Between a small motor and a tilting camera, this gear carries the drive across a narrow covered pocket. It turns on a fixed 4 mm steel pin that stands 4.5 mm out of the pocket's floor, which is the datum; the cover lies 5.5 mm above it. On one side it meshes with a stainless gear of 55 teeth, module 0.5, 27.5 mm away. Almost opposite is a stainless pinion of 17 teeth, 18 mm away. Both have their teeth from 0.5 to 4.5 mm. The camera's gear passes 0.85 N m in normal use and 1.6 N m when its clutch slips, at about 9 rpm and in both directions. Grease is put in at assembly. 60 a year.

The two centre distances fix the teeth: 55 of module 0.5. Both mates are stainless, and stainless on stainless galls, so this one is brass. It also runs straight on the steel pin without a bush. I turn it from bar, ream the bore to 4.05 mm and hob the teeth.

When the clutch slips, each mesh pushes with 1.6 / 0.01375 = 116 N. The mates sit on opposite sides, so the pushes add up to about 230 N on the pin, or 13 MPa over the 4.4 mm of bore that it fills. The tooth root then sees about 140 MPa, close to what brass bar stands without a set, so the clutch mustn't be set tighter.

A 7 mm hub reaches from 0.05 to 5.35 mm. It keeps the gear in line with its mates between floor and cover, so no clip is needed on the pin.

The part in build123d (millimetres):

```python
"""Tilt idler. The pocket's floor lies at z = 32 and its cover at z = 37.5."""

import math
from build123d import *

FINE_MODULE = 0.5
WHEEL_TEETH = 55
FINE_FACE = 4
FINE_BACKLASH = 0.04
CHEEK_OUT = 40
LID_IN = 37.5
CHEEK_FLOOR = 32
TILT_TEETH = (32.5, 32.5 + FINE_FACE)
TILT_PIN_D = 4
TILT_IDLER_HUB_D = 7


def polar(r, angle):
    return r * math.cos(math.radians(angle)), r * math.sin(math.radians(angle))


def corners(profile):
    """(radius, z) of a turned outline given as (diameter, z), or (diameter, z, chamfer) at a broken corner."""
    points, out = [Vector(p[0] / 2, p[1]) for p in profile], []
    for k, p in enumerate(profile):
        near = (points[k - 1], points[(k + 1) % len(points)])
        out += [points[k] + (q - points[k]).normalized() * p[2] for q in near] if len(p) > 2 else [points[k]]
    return [(p.X, p.Y) for p in out]


def half_section(profile):
    with BuildSketch() as sketch:
        with BuildLine():
            Polyline(*corners(profile), close=True)
        make_face()
    return Plane.XZ * sketch.sketch


def half_tooth(module, teeth, backlash, r):
    """Half the angle of a 20 degree involute tooth at radius r, in degrees."""
    involute, pressure = lambda a: math.tan(a) - a, math.radians(20)
    base = module * teeth / 2 * math.cos(pressure)
    return math.degrees((math.pi * module / 2 - backlash) / (module * teeth) + involute(pressure) - involute(math.acos(base / max(r, base))))


def spur_outline(module, teeth, backlash):
    """Involute teeth, one of them on +x."""
    pitch = module * teeth / 2
    root, tip = pitch - 1.25 * module, pitch + module
    foot = max(root, pitch * math.cos(math.radians(20)))
    at = lambda r, k, side: polar(r, 360 * k / teeth + side * half_tooth(module, teeth, backlash, r))
    with BuildLine() as tooth:
        for side in (-1, 1):
            ThreePointArc(at(foot, 0, side), at(pitch, 0, side), at(tip, 0, side))
            if foot > root:
                Line(at(root, 0, side), at(foot, 0, side))
        Line(at(tip, 0, -1), at(tip, 0, 1))
        Line(at(root, 0, 1), at(root, 1, -1))
    return Face(Wire([edge.rotate(Axis.Z, 360 * k / teeth) for k in range(teeth) for edge in tooth.edges()]))


def gear_blank(module, teeth):
    return module * (teeth + 2)


FINE_BLANK = gear_blank(FINE_MODULE, WHEEL_TEETH)
TILT_IDLER = [
    (TILT_PIN_D + 0.05, CHEEK_FLOOR + 0.05, 0.2), (TILT_IDLER_HUB_D, CHEEK_FLOOR + 0.05), (TILT_IDLER_HUB_D, TILT_TEETH[0]), (FINE_BLANK, TILT_TEETH[0]), (FINE_BLANK, TILT_TEETH[1]),
    (TILT_IDLER_HUB_D, TILT_TEETH[1]), (TILT_IDLER_HUB_D, LID_IN - 0.15), (TILT_PIN_D + 0.05, LID_IN - 0.15),
]

with BuildPart() as gear:
    revolve(half_section(TILT_IDLER), Axis.Z)
    extrude(spur_outline(FINE_MODULE, WHEEL_TEETH, FINE_BACKLASH), amount=CHEEK_OUT, dir=(0, 0, 1), mode=Mode.INTERSECT)

result = gear.part
```
